Two equal gears carry the motion of a small motor to a parallel screw that sets a water cannon's spray pattern, so 600 are needed a year. Both 6 mm shafts, 26 mm apart, have a flat 5.5 mm over, usable 4 mm from a mounting plate; on the screw's shaft the gear stands against a bearing's 10.2 mm inner ring flush with the plate, and a clip limits it 13.15 mm out. Fixing screws and washers rise 3.2 mm from the plate as near as 8 mm to a shaft's axis, and the greased, sealed drive runs at 150 rpm with a peak of 0.56 N m.

Equal gears at 26 mm centres give 26 teeth of module 1. The peak tooth force is 0.56 / 0.013 = 43 N; over a 6 mm face that is about 43 / (6 × 1 × 0.34) = 21 MPa at the root. Free-cutting brass is ample and quick to turn and hob. Blank and bore are cut in one chucking, and the teeth are hobbed on the bore so that they run true.

The teeth sit from 7 to 13 mm off the plate, above the screw heads. Below them a 14 mm hub passes between the heads and takes an M3 set screw onto the shaft's flat. A 9 mm step, 1 mm high, touches only the bearing's inner ring.

CAD program (CadQuery, mm):

```python
"""Spur gear."""

import math
import cadquery as cq

PRESSURE_ANGLE = 20
GEAR_MODULE, GEAR_TEETH, GEAR_Z, GEAR_W, GEAR_HUB, GEAR_SET = 1, 26, 7, 6, 14, 4
SMALL_D = 6


def involute_gear(module, teeth, pitch_d, tip_d, z):
    """A gear's section, with a gap on +x."""
    pressure = math.radians(PRESSURE_ANGLE)
    base, root, tip = pitch_d / 2 * math.cos(pressure), pitch_d / 2 - 1.25 * module, tip_d / 2
    involute = lambda r: math.tan(a := math.acos(min(base / r, 1))) - a
    gap = lambda r: math.pi / 2 / teeth + involute(r) - involute(pitch_d / 2)
    radii = [root + 0.3 * module + (tip - root - 0.3 * module) * (k / 4) ** 1.5 for k in range(5)]
    flank = [(root + up * module, gap(radii[0]) - back * module / root) for up, back in ((0, 0.25), (0.08, 0.09))] + [(r, gap(r)) for r in radii]  # with its root fillet
    step = 2 * math.pi / teeth
    at = lambda r, a: (r * math.cos(a), r * math.sin(a))
    gear = cq.Workplane("XY", origin=(0, 0, z)).moveTo(*at(root, -flank[0][1]))
    for k in range(teeth):
        middle = step * k
        gear = (
            gear.lineTo(*at(root, middle + flank[0][1]))
            .spline([at(r, middle + a) for r, a in flank[1:]], includeCurrent=True)
            .threePointArc(at(tip, middle + step / 2), at(tip, middle + step - gap(tip)))
            .spline([at(r, middle + step - a) for r, a in flank[-2::-1]], includeCurrent=True)
        )
    return gear.close()


top = GEAR_Z + GEAR_W

hub = (
    cq.Workplane("XZ")
    .polyline([(0, 0), (4.5, 0), (4.5, 1), (GEAR_HUB / 2 - 0.3, 1), (GEAR_HUB / 2, 1.3), (GEAR_HUB / 2, top), (0, top)])
    .close()
    .revolve(360, (0, 0, 0), (0, 1, 0))
)
teeth = involute_gear(GEAR_MODULE, GEAR_TEETH, GEAR_MODULE * GEAR_TEETH - 0.1, GEAR_MODULE * (GEAR_TEETH + 2), GEAR_Z).extrude(GEAR_W)

# The room of the bore, with its lead-ins
bore = (
    cq.Workplane("XZ")
    .polyline([(0, 0), (SMALL_D / 2 + 0.3, 0), (SMALL_D / 2, 0.3), (SMALL_D / 2, top - 0.3), (SMALL_D / 2 + 0.3, top), (0, top)])
    .close()
    .revolve(360, (0, 0, 0), (0, 1, 0))
)
set_screw = cq.Workplane("XZ", origin=(0, 0, GEAR_SET)).circle(1.5).extrude(-GEAR_HUB)

result = hub.union(teeth).cut(bore).cut(set_screw)
```
